A laser chiller's plate evaporator can run close to 0 °C in rooms of up to 35 °C, and its edges have to be covered all round so that no dew forms on the steel and drips into the cabinet. Measured from the centre of its back face, the upright stack is 121.4 mm wide and 291.4 mm high over the plate rims, with corners of 23.2 mm radius, and the rims end 50.3 mm in front of that face; an insulating sheet behind the face reaches 66.7 mm to each side and 151.7 mm up and down, and another sheet will close the front. The part goes on once the evaporator hangs in the cabinet with its pipes joined to the front, where at least 13 mm is free around the rims, and 1,500 are needed a year.

The cover must keep damp air off cold steel, and it arrives when pipes already stand in front of the stack. A closed ring couldn't pass over them, so I make an open strip and wrap it round.

Closed-cell foam keeps the air's moisture from reaching the plates. The strip is die-cut flat from 6 mm sheet, which wastes far less than cutting a frame with a hole of 121 × 291. At 6 thick, its outside lies flush with the sheet behind, so the two can be glued edge to face. Bent round a corner of 23.2, its outer face stretches by 3 / 26.2 = 11 %, which soft foam takes.

The inside follows the rims at 121.4 × 291.4, without an air gap there. The width is 51, which is 0.7 more than the stack's depth, so the front sheet lies on foam and not on the rims' edges. The ends meet underneath, in one butt seam. A gap there of only 0.4 would be open down to the steel, so damp air would get in and dew would drip from it. Along the middle of the foam, the way round is 640 + 2π × 26.2 = 804.6 long, and a strip cut to just that length could come out 3 short. So I have it cut 810 ± 3 long: its ends press on each other with 2.4 to 8.4 to spare, which squeezes the foam by about 1 % at most when it is spread along the strip. They are glued together with contact adhesive as it is wrapped, and the program draws the band in that state, closed all round.

CAD program (build123d, mm):

```python
"""Jacket band. The origin is the centre of the evaporator's back face; z runs forward and y down."""

from build123d import *

CUT = Mode.SUBTRACT
EVAP_W = 119
EVAP_H = 289
EVAP_R = 22
JACKET_T = 6
JACKET_DEPTH = 51
JACKET_PLAY = 1.2


def pad(plane, at, size, r, depth, mode=Mode.ADD):
    """A pad, or with CUT a window, with round corners."""
    with BuildSketch(plane) as shape:
        with Locations(at):
            RectangleRounded(*size, r)
    extrude(shape.sketch, depth, mode=mode)


def jacket(grow, depth, mode=Mode.ADD):
    pad(Plane.XY, (0, 0), [size + 2 * (JACKET_PLAY + grow) for size in (EVAP_W, EVAP_H)], EVAP_R + JACKET_PLAY + grow, depth, mode)


with BuildPart() as band:
    jacket(JACKET_T, JACKET_DEPTH)
    jacket(0, JACKET_DEPTH, CUT)
    # Drawn as wrapped: a strip cut 810 long, whose ends are pressed and glued together underneath

result = band.part
```
